In a robot's lower arm a twisting cable harness must be held just below the hole through which it comes. Datum: the harness's axis on the inner face of a steel floor plate, z upward.

The post that holds it:
- stands on the floor plate, screwed from below, M4;
- takes the harness clip on a face at y = -10.8 that looks toward -y, with an M4 screw at x = 16.5, z = 54;
- takes an M4 earth screw on a side where a lug can be reached before assembly, and leads that current to the floor plate;
- has room from x = 11.6 to 22 and y = -12 to 10, between pipe nuts and the casting, and up to z = 64, but only to 59 in the corner beyond x = 16 and y = -10.7, where the head of an M5 screw hangs;
- bears 50 N from the harness, in any direction.

Dry, enclosed. 800 pieces a year.

The room is a slot barely 10 mm wide, and three faces need threads. Bent sheet would be too thin for threads in its edges, so I saw the post from flat bar, 7.94 x 19.05 mm, in 6061-T6. Only the ends are cut; the bar's own faces serve as they are.

It is 58.5 mm high, with the clip's thread at 54 in one edge and the earth screw's at 40 in the other. An M4 thread in the edge leaves 2 mm of metal on either side. Two M4 threads in the foot, 10 mm apart, keep the post from turning.

The clip's 50 N bends it the weak way with 50 × 54 = 2,700 N mm. That is 13 MPa in the bar, and about 340 N more on each foot screw.

The post is anodised, but the foot and the earth spot are masked, since an anodised face would not conduct.

The model, in CadQuery:

```python
"""Outlet post. The origin is the middle of its foot, at x = 16.5, y = -1.275 from the harness's axis; z is upward from the floor plate."""

import math
import cadquery as cq

PITCH = {3: 0.5, 4: 0.7, 5: 0.8, 6: 1.0, 7: 0.75, 8: 1.0, 10: 0.75, 12: 1.0, 14: 1.0, 15: 1.0, 20: 1.5}
SHORT_THREAD = 8.5
LONG_THREAD = 10.5
DOWN = (0, 0, -1)
AFT = (1, 0, 0)
LEFT = (0, 1, 0)
RIGHT = (0, -1, 0)

OUTLET_POST, OUTLET_POST_H, OUTLET_POST_SCREWS, FOOT_CLIP_Z, POST_EARTH_Z = (7.938, 19.05), 58.5, [(0, 5), (0, -5)], 54, 40  # flat bar


def core_depth(m, depth):
    return depth + 2.5 * PITCH[m]


def point(d):
    return d / 2 / math.tan(math.radians(70))


def tapped(body, spots, m, depth, out):
    """Blind threads, each in its deeper core hole. The spots are (x, y, z), on a face that looks along out."""
    core, deep = m - PITCH[m], core_depth(m, depth)
    section = [(0, 0), (m / 2, 0), (m / 2, -depth), (core / 2, -depth), (core / 2, -deep), (0, -deep - point(core))]
    cutter = cq.Workplane("XZ").polyline(section).close().revolve(360, (0, 0), (0, 1)).val()
    for spot in spots:
        body = body.cut(cutter.moved(cq.Location(cq.Plane(spot, AFT, out))))
    return body


post = cq.Workplane("XY").box(*OUTLET_POST, OUTLET_POST_H, centered=(True, True, False))
post = tapped(post, [(x, y, 0) for x, y in OUTLET_POST_SCREWS], 4, SHORT_THREAD, DOWN)
post = tapped(post, [(0, -OUTLET_POST[1] / 2, FOOT_CLIP_Z)], 4, SHORT_THREAD, RIGHT)
post = tapped(post, [(0, OUTLET_POST[1] / 2, POST_EARTH_Z)], 4, LONG_THREAD, LEFT)

result = post
```
